Reinforcement inside a pallet stacker's hollow fork, one along each side.

- Datum: x from the carriage face, negative toward the tip; y from the fork's centre; z from the floor with the fork down.
- The fork is a folded steel channel, open below: 180 mm wide, 6 mm thick, z 30 to 90, with 8 mm inside bends.
- A 20 mm thick root bar ends at x -420. The nose is welded on at x -1018.
- The top has a window 104 mm wide from x -938 to -692. Both sides are slit through at x -995.
- As the fork comes down it passes over a support leg, whose sides stand at y ±67 and need at least 5 mm of clearance.
- One fork carries up to 900 kg, spread over 1,200 mm.
- 800 a year.

Where the root bar stops, the fork still carries 2.24 kN m. The bare channel would see about 195 MPa there. A bar of 8 x 46 mm along each side, less the bevel on its lower edge, brings that down to about 102 MPa. It also bridges the slit at x -995, where otherwise only the 6 mm top plate is left.

I cut it from 8 mm S355 by laser and weld it to fork and root bar; it is painted with the carriage. Its inner face lies at y 76, which leaves 9 mm beside the leg.

The height of 46 mm runs from the fork's lower edge to the start of the inside bend, so the bar lies flat against the side. The length of 594 mm starts at the root bar and ends 4 mm short of the nose seam.

A 6 mm bevel is ground along the lower inner edge. It guides the fork over the leg if the carriage comes down slightly to one side.

CAD program (OpenSCAD, mm):

```openscad
// Fork stiffener. It runs on from the heel, past the window, to the nose; its bevel leads the fork over the leg.

$fn = 96;

CLEARANCE = 30;
FORK_TOP = 90;
FORK_T = 6;
FORK_R = 8;
FORK_SEAM = -1018;
STIFFENER_T = 8;
STIFFENER_LEAD_IN = 6;
HEEL_END = -420;
BAR_Z1 = FORK_TOP - FORK_T - FORK_R;

STIFFENER_L = HEEL_END - FORK_SEAM - 4;
STIFFENER_W = BAR_Z1 - CLEARANCE;


// x along the fork, and y up from its lower edge.
module fork_stiffener() {
    rotate([90, 0, 90])
        linear_extrude(STIFFENER_L, center = true)
            polygon([
                [0, 0],
                [STIFFENER_W, 0],
                [STIFFENER_W, STIFFENER_T],
                [STIFFENER_LEAD_IN, STIFFENER_T],
                [0, STIFFENER_T - STIFFENER_LEAD_IN]
            ]);
}

fork_stiffener();
```
